Behind an indexing head, an air cylinder on a cross-plate pushes a spring-loaded draw rod to release the workpiece. Two of these parts hold the cross-plate off the head and take the cylinder's reaction.

- Datum: the head's machined rear face. It has M8 threads, 14 mm deep, 56 mm to either side of the draw rod.
- The cross-plate's near face must stand 76 mm from the datum. The plate is 12 mm thick, with 9 mm holes on the same centres.
- M8 x 20 screws hold the plate from behind and enter this part by 8 mm.
- Load: 3016 N at 6 bar, shared by two, so 1508 N of pull in each, at every release.
- It must be possible to tighten the part firmly into the head.
- 80 a year, for indoor use.

Pull along the axis and a fixed length of 76 mm make this a turned stud in C45 steel. The body is 16 mm across, which gives a square shoulder on the head and a seat for the cross-plate.

One end carries a 12 mm long M8 stud, short enough for the 14 mm thread in the head. A 6 mm relief behind that thread lets the shoulder seat fully. It is the weakest section, at 1508 / 28.3 = 53 MPa, which C45 bears easily.

The other end is tapped M8, 14 mm deep, so the screw's 8 mm never bottoms. A 5 mm cross hole at mid-length takes a tommy bar for tightening. The surface is blackened.

The part in CadQuery (millimetres):

```python
"""Pillar."""

import cadquery as cq

PILLAR_L = 76
PITCHES = {3: 0.5, 4: 0.7, 5: 0.8, 6: 1, 8: 1.25, 10: 1.5, 12: 1.75, 20: 2.5}
THREAD_RELIEFS = {6: (4.4, 2), 8: (6, 2.5), 10: (7.7, 3), 16: (13.7, 3)}  # DIN 76: diameter, width


def tap(body, d, depth):
    """A blind thread; its core hole goes two pitches further."""
    core = round(d - PITCHES[d], 1)
    return (
        body.faces(">Z").workplane(origin=(0, 0, 0)).hole(d, depth)
        .faces(">Z").workplane(origin=(0, 0, 0)).hole(core, depth + 2 * PITCHES[d])
    )


def shaft(steps, start=0, edge=0.5):
    """Diameters along z, each (diameter, where it ends), chamfered at both ends."""
    corners, z = [(0, start), (steps[0][0] / 2 - edge, start)], start + edge
    for d, end in steps:
        corners, z = corners + [(d / 2, z), (d / 2, end)], end
    corners = corners[:-1] + [(d / 2, z - edge), (d / 2 - edge, z), (0, z)]
    return cq.Workplane("XZ").polyline(corners).close().revolve(360, (0, 0), (0, 1))


def stud_to(d, shoulder):
    """Steps of a shaft: a thread and its relief, up to a shoulder."""
    neck, wide = THREAD_RELIEFS[d]
    return [(d, shoulder - wide), (neck, shoulder)]


pillar = shaft([*stud_to(8, 0), (16, PILLAR_L)], -12)  # M8
pillar = tap(pillar, 8, 14)
pillar = pillar.cut(
    cq.Workplane("YZ", origin=(0, 0, PILLAR_L / 2)).circle(5 / 2).extrude(16, both=True)
)  # tommy bar

result = pillar
```
